Twelve of these go on the rotor of a slow generator, 60,000 a year in all. The rotor must start in a light wind, so the magnets may add very little cogging.

Datum: the shaft's axis. The steel drum offers twelve flat seats, 30 degrees apart, 35.35 mm from the axis and 30 mm long; their width will follow yours, up to 18 mm. Allow 0.05 mm for glue. Round the magnets stands a stator of 80 mm bore and 30 mm length, with 27 slots whose mouths are 2.2 mm wide. Keep a running gap of at least 0.5 mm.

The winding wants 0.4 mWb or more from each pole at 55 °C. In storms the stator comes near 150 °C and its leads are shorted. Top speed is 950 rpm. Damp air gets in.

The flux asked of a pole this small needs NdFeB, pressed in a field and sintered. Grade N38SH keeps its strength in the heat of a storm, and plating protects it from damp.

The back is flat to suit the drum. The face is an arc of 39.4 mm radius about the shaft, which leaves an even gap of 0.6 mm. At 4 mm thick the magnet gives 0.86 x 1.18 T x 4 / 4.6 x 16.7 x 30 mm² = 0.44 mWb, where 0.86 is the share that reaches the winding.

The width decides the cogging. At 16.7 mm the pulls of the two edges on the slot mouths nearly cancel, by my estimate. That holds only close to this width, so the sides are ground to ± 0.05 mm and the long edges have a set chamfer of 0.3 mm. It wants measuring on a first rotor.

At 950 rpm each magnet pulls with about 5 N, which glue holds easily.

The part in CadQuery (millimetres):

```python
"""Magnet. A tile with a flat back on x = 0, magnetised along x; north and south face outward in turn. With stock, as it is sintered."""

import math

import cadquery as cq

STATOR_BORE = 80
STACK_L = 30
AIR_GAP = 0.6
MAGNET_W = 16.7
MAGNET_T = 4
MAGNET_R = STATOR_BORE / 2 - AIR_GAP
MAGNET_EDGE = 0.3
stock = 0

half_w = MAGNET_W / 2 + stock
shoulder_x = MAGNET_T - MAGNET_R + math.sqrt((MAGNET_R + stock) ** 2 - half_w**2)

magnet = (
    cq.Workplane("XY")
    .moveTo(-stock, -half_w)
    .lineTo(shoulder_x, -half_w)
    .threePointArc((MAGNET_T + stock, 0), (shoulder_x, half_w))
    .lineTo(-stock, half_w)
    .close()
    .extrude(STACK_L)
    .edges("|Z")
    .chamfer(MAGNET_EDGE + 2 * stock)
)

result = magnet
```
